The inner end of a toy's mainspring must be tied to its winding shaft. Design the hub that does it; 100,000 are needed a year.

Positions are along the shaft, in mm:
- the shaft's seat is 1.6 across, besides the crests of its knurl; a 2.1 step at −2.8 stops the hub and may press it with 70 N;
- the spring chamber's floor is at −5.9 and its lid at −2.7;
- the hub enters the spring floor-end first, with the spring already coiled in its chamber.

The strip is 3 wide and 0.1 thick. Its eye is formed to a radius of 2.0 and should be stretched to 2.25 at mid-strip so that it grips. The eye ends in an inward hook, bent through 110° at a radius of 0.45, with a 0.2 straight tip.

Full torque is 8 N mm. If the shaft is turned backward the hook may let go, but it must catch again by itself.

Stretching the eye to 2.25 mm at mid-strip means a drum of 2.2 mm radius. It is 3 mm long, which leaves 0.1 mm to the floor. A 0.35 mm cone at the leading end opens the eye as the drum goes in. Until the eye is stretched, the hook's tip stands 1.26 mm from the axis, while the notch's floor is at 1.46 mm, so with a plain notch the tip would strike the drum's leading face by 0.2 mm. The floor therefore has a bevel at that end, 0.35 mm deep and 0.35 mm long, which lifts the tip while the cone opens the eye. At the very end it leaves 0.33 mm of wall over the bore.

The drum goes in turned back by 8°, give or take 4°, from where the hook pulls; without that, the notch's undercut side would strike the hook's bend. The first winding draws the hook home.

The spring pulls with 8/2.25 = 3.6 N. The hook lies in a notch along the drum, undercut on the pulling side and shaped to the hook's bend, so that load draws it deeper. The other side of the notch is a ramp: turned backward, it lifts the hook out, and on the next winding the gripping eye drops the hook in again. 

The notch has the same section all along, but for the bevel, which opens toward the end, so this acetal moulding draws endways with no slide. The bore is 1.58 mm for a press on the shaft, whose knurl bites in and keeps the hub from turning. A recess in the flat end takes the gate's stub. Beside it, 70 N from the step makes 62 MPa, just under yield.

The model, in FreeCAD:

```python
"""Arbor. Its cone opens the spring's eye, while a bevel on the notch's floor lifts the hook. The notch is undercut where it pulls; turned backward, its ramp lifts the hook, which drops in again."""

import math

import FreeCAD as App
import Part
from FreeCAD import Vector

PLAY = 0.1
HUB_GRIP = 0.02
SPRING_FLOOR = -5.9
PARTITION_FROM = -2.7
ARBOR_SEAT_D = 1.6
RELIEF_W = 1.2
RELIEF_DEPTH = 0.25
ARBOR_GATE = (1.5, -60)
STRIP_T = 0.1
SPRING_BEND_R = 0.45
ARBOR_R, ARBOR_LEAD, HOOK_L, HOOK_ANGLE, NOTCH_W, NOTCH_RAMP = 2.2, 0.35, 0.2, 110, 0.4, 62


def polar(r, angle, about=(0, 0)):
    return about[0] + r * math.cos(math.radians(angle)), about[1] + r * math.sin(math.radians(angle))


def rod(x, y, start, end, d):
    return Part.makeCylinder(d / 2, abs(end - start), Vector(x, y, start), Vector(0, 0, end - start))


def pin(x, y, start, end, d, lead=None):
    """A peg or journal with a lead-in at its end."""
    plain = rod(x, y, start, end, d)
    return plain.makeChamfer(lead or d / 8, [e for e in plain.Edges if abs(e.CenterOfMass.z - end) < 1e-5])


def block(lo, hi):
    return Part.makeBox(*(b - a for a, b in zip(lo, hi)), Vector(*lo))


ARBOR_FROM, ARBOR_TO = SPRING_FLOOR + PLAY, PARTITION_FROM - PLAY
EYE_R = ARBOR_R + STRIP_T / 2
HOOK_CENTRE = (EYE_R - SPRING_BEND_R, 0)


def relief(gate, face):
    """The recess across a running face, in which the gate is broken off."""
    r, angle = gate
    recess = block((r - RELIEF_W, -RELIEF_W / 2, face - RELIEF_DEPTH), (r + RELIEF_W, RELIEF_W / 2, face))
    return recess.rotated(Vector(0, 0, 0), Vector(0, 0, 1), angle)


nose = SPRING_BEND_R - STRIP_T / 2
flank = polar(nose, HOOK_ANGLE, HOOK_CENTRE)
floor = polar(HOOK_L + PLAY / 2, HOOK_ANGLE + 90, flank)

part = pin(0, 0, ARBOR_TO, ARBOR_FROM, 2 * ARBOR_R, ARBOR_LEAD)

corners = [
    (ARBOR_R, 0),
    (2 * ARBOR_R, 0),
    (2 * ARBOR_R, 2 * ARBOR_R),
    polar(ARBOR_R + PLAY, NOTCH_RAMP),
    polar(NOTCH_W, HOOK_ANGLE - 20, floor),
    floor,
    flank,
]
points = [Vector(px, py, ARBOR_FROM) for px, py in corners]
arc = Part.Arc(points[-1], Vector(*polar(nose, HOOK_ANGLE / 2, HOOK_CENTRE), ARBOR_FROM), points[0]).toShape()
outline = Part.Wire([arc] + Part.makePolygon(points).Edges)
notch = Part.Face(outline).extrude(Vector(0, 0, ARBOR_TO - ARBOR_FROM))
part = part.cut(notch)

# The bevel lets in the hook's tip, which stands deeper than the floor until the cone has stretched the eye.
x, y = floor
bevel = Part.makePolygon([
    Vector(x - ARBOR_LEAD, y, ARBOR_FROM),
    Vector(x, y, ARBOR_FROM + ARBOR_LEAD),
    Vector(x, y, ARBOR_FROM),
    Vector(x - ARBOR_LEAD, y, ARBOR_FROM),
])
part = part.cut(Part.Face(bevel).extrude(Vector(0, ARBOR_R, 0)))

part = part.cut(rod(0, 0, ARBOR_FROM, ARBOR_TO, ARBOR_SEAT_D - HUB_GRIP))
part = part.cut(relief(ARBOR_GATE, ARBOR_TO))

result = part.removeSplitter()
Part.show(result)
```
